One per robot, 300 a year: a stop that carries the elbow's rubber buffer on the lower arm.

Datum is a milled flat on the arm, 62 mm from the elbow axis. It has two M10 threads, 17 mm deep and 56 mm apart, square to that axis. The buffer is a sleeve 68 mm across and 26 long, with a bore of 27.4 mm. Its centre line is parallel to the elbow axis, 53 mm above the flat and midway between the screws. The sleeve starts 16 mm to the motors' side of the screws' line. On the other side, 17 mm from that line, the flat ends at a step.

The elbow housing's drum turns right beside the sleeve. A dog on it hits the sleeve from either side with up to 18 kN, square to the elbow axis and at about 40° to the line of the screws, away from the flat.

The post stands off to one side of its screws, so post and foot are one piece, milled from a 42CrMo4 block in three set-ups.

The post is 28 mm thick. With the load at half the sleeve's length, 18 kN × 13 mm over 2,150 mm³ gives 109 MPa at its root.

The body is 32 mm thick, which leaves 1 mm to the step. It widens from 24 mm at the nose to a 76 mm foot, because the blow rocks and lifts it: 14 kN along the flat at 53 mm and 12 kN away from it at 38 mm, over the 66 mm from the far edge to a screw, pull that screw with 18 kN. The blow also lands 29 mm to the motors' side of the screws, so its lift tips the body over its edge on the other side, 16 mm from them: 12 kN × 45 mm / 16 mm is 34 kN on the pair. With both at once the foot bears near one corner and each screw is pulled with about 17 kN, still less than the 27 kN it is tightened to. The foot is 15 mm thick under the heads, and two channels let heads and key in beside the web.

Friction is the weak point. Two M10 of class 8.8 at 27 kN each, less the 12 kN of lift, hold only about 6 kN sideways, so a full hit may shift the foot until the screws bear. It must be checked after one.

CAD program (FreeCAD, mm):

```python
"""Elbow stop. The origin is the centre of the post's root, and z runs along the post to the motors' side; the arm's flat lies at x = -53, the screws at z = -16."""

import math
import FreeCAD as App
import Part
from FreeCAD import Vector

LEAD_IN = 0.5  # also breaks the milled edges that a hand meets
PLAY = 0.04  # comes off the diameter of a spigot
CLEARANCE = {3: 3.4, 4: 4.5, 5: 5.5, 6: 6.6, 8: 9, 10: 11, 12: 14}
COUNTERBORE = {3: 6.5, 4: 8, 5: 10, 6: 11, 8: 15, 10: 18}


def ring(circle, count, start=0):
    return [(circle / 2 * math.cos(a), circle / 2 * math.sin(a)) for a in (math.radians(start + 360 * k / count) for k in range(count))]


STOP_D = 28
STOP_H = {"short": 24, "tall": 39, "elbow": 26}
J3_STOP_R = 115
HUB_FLAT = 62
STOP_FOOT, STOP_NOSE, STOP_T = (76, 15), (24, 16), 32  # foot: width, height; nose: width, reach from the post's centre line
STOP_SOLE, STOP_SPOTS = Vector(HUB_FLAT - J3_STOP_R, 0, -STOP_T / 2), ring(56, 2)
STOP_SCREW = 10
STOP_SIDE = [(STOP_SOLE.x, STOP_FOOT[0] / 2), (STOP_SOLE.x + STOP_FOOT[1], STOP_FOOT[0] / 2), (STOP_NOSE[1], STOP_NOSE[0] / 2)]
STOP_OUTLINE = [*((x, -y) for x, y in STOP_SIDE), *STOP_SIDE[::-1]]

points = [Vector(x, y, 0) for x, y in STOP_OUTLINE]
body = Part.Face(Part.makePolygon(points + points[:1])).extrude(Vector(0, 0, -STOP_T))

post = Part.makeCylinder((STOP_D - PLAY) / 2, STOP_H["elbow"])
tip = [e for e in post.Edges if abs(e.CenterOfMass.z - STOP_H["elbow"]) < 1e-4]
post = post.makeChamfer(LEAD_IN, tip)
stop = body.fuse(post).removeSplitter()

bolts = []
for y, z in STOP_SPOTS:
    sole = STOP_SOLE + Vector(0, y, z)
    seat = sole + Vector(STOP_FOOT[1], 0, 0)
    bolts.append(Part.makeCylinder(CLEARANCE[STOP_SCREW] / 2, STOP_FOOT[1], sole, Vector(1, 0, 0)))
    bolts.append(Part.makeCylinder(COUNTERBORE[STOP_SCREW] / 2, 42, seat, Vector(1, 0, 0)))
stop = stop.cut(bolts)

result = stop
Part.show(result)
```
